A sheet steel hood covers the tail bearing of a welding positioner, and comes off when the bearing needs grease. One of these along each side holds it down. Measured from the shaft's axis and the hood's middle, the hood is 204 mm long; its end sheets have upright edges 166 mm out, and step out to 172 mm above this part, where the sloping side begins; its outer face starts at 177 mm. The end sheets are cut to suit its thickness. The column's top plate reaches out to 217 mm and has M8 threads 197 mm out, at -82, 0 and +82 mm along. The hood's sheets weigh about 9 kg, and it may be knocked by work on a crane. With two to a hood, 600 are made a year.

The hood's thin sheets can't take bolts themselves, so each side gets a plain bar to weld them to. It is 204 mm long, like the hood, and 51 mm wide: from the upright edges at 166 mm to the edge of the top plate at 217 mm.

Its inner 6 mm lies under the step of the end sheets, so they rest on it while they are welded, and it carries their weight.

Three 9 mm holes match the M8 threads. They lie 20 mm outside the foot of the sloping side, which leaves room for a socket on the bolt heads, and 20 mm from the outer edge.

It is cut from 19 mm plate in S235, which welds to the sheets without trouble and stays flat under the weld's heat. The holes are drilled in a jig, which places them in each bar. The 394 mm between the two bars' rows is set by the welding, and 9 mm holes on M8 bolts forgive 1 mm there at most. So both bars are bolted to a plate with the column's six threads while the hood is welded, and stay on it until it is cold; then every hood fits every column.

The part in FreeCAD (millimetres):

```python
"""Hood flange."""

import FreeCAD as App
import Part
from FreeCAD import Vector

CLEAR = {3: 3.4, 4: 4.5, 5: 5.5, 6: 6.6, 8: 9, 10: 11, 12: 13.5, 14: 15.5, 16: 18}
T19 = 19.05

TAIL_X = (872, 1076)
TAIL_HALF = 172
TAIL_FLANGE = 217
HOOD_SCREWS = [(x, 197) for x in (892, 974, 1056)]

middle = sum(TAIL_X) / 2

plate = Part.makeBox(
    TAIL_X[1] - TAIL_X[0],
    TAIL_FLANGE - (TAIL_HALF - 6),
    T19,
    Vector(TAIL_X[0] - middle, TAIL_HALF - 6, 0),
)

# screw holes
holes = [Part.makeCylinder(CLEAR[8] / 2, T19 + 2, Vector(x - middle, y, -1)) for x, y in HOOD_SCREWS]

result = plate.cut(holes)
Part.show(result)
```
